Design the piece that joins a drone's landing leg to its floor frame, so that the welded landing gear can be taken off. The frame rail is a box tube 25 wide and 30 high; two M5 threads in its outer face sit 18 mm apart and 15 mm above its underside, with 2 mm of packing outside that face. The leg, a 25 mm aluminium tube cut level on top, is welded on from below with its axis 2 mm inboard of the rail's centre, leaning 137 mm outward and 108 mm lengthwise over a 298 mm drop. A hard landing sends 300 N up each leg, the two weldments can be out of step by half a millimetre along the rail, and 240 are needed a year.

The landing load should go straight into the rail and not through two small screws. So the bracket is an L: an 8 mm foot under the rail takes the 300 N in compression, and a 6 mm upright plate carries the screws, which hold it in place against the leg's smaller push along the rail.

It is milled from 6061-T6, which welds to the leg. The foot is 41 mm wide and reaches 36 mm inward from the plate's inner face. The leaning leg meets it in an oval about 25 by 29 mm, so at least 5 mm is left all round for the weld.

The two holes are 6.6 mm for M5 screws. That gives 0.8 mm of play each way along the rail, enough for the weldments' scatter. The plate stops 28 mm above the foot, below the rail's top, and a 1 mm chamfer on its upper inner edge leads the rail in.

CAD program (CadQuery, mm):

```python
"""Leg bracket. Its inner faces lie on y = 0 and z = 0, round the rail's lower outer edge."""

import cadquery as cq

RAIL_H = 30
BRACKET_W = 41
BRACKET_T = 6
BRACKET_H = 28
BRACKET_FOOT, BRACKET_REACH, BRACKET_R = 8, 36, 4
BRACKET_PITCH, BRACKET_HOLE = 18, 6.6  # the M5 screws' play takes up the two weldments' scatter along the rail
BRACKET_LEAD = 1

bracket = (
    cq.Workplane("YZ")
    .polyline([
        (-BRACKET_REACH, -BRACKET_FOOT),
        (BRACKET_T, -BRACKET_FOOT),
        (BRACKET_T, BRACKET_H),
        (0, BRACKET_H),
        (0, 0),
        (-BRACKET_REACH, 0),
    ])
    .close()
    .extrude(BRACKET_W / 2, both=True)
    .edges("|Y and >Z")
    .fillet(BRACKET_R)
)

# leads the rail in
lead = (
    cq.Workplane("YZ")
    .polyline([(0, BRACKET_H - BRACKET_LEAD), (BRACKET_LEAD, BRACKET_H), (0, BRACKET_H)])
    .close()
    .extrude(BRACKET_W, both=True)
)

bracket = (
    bracket.cut(lead)
    .copyWorkplane(cq.Workplane("XZ", origin=(0, 0, RAIL_H / 2)))
    .pushPoints([(s * BRACKET_PITCH / 2, 0) for s in (-1, 1)])
    .hole(BRACKET_HOLE)
)

result = bracket
```
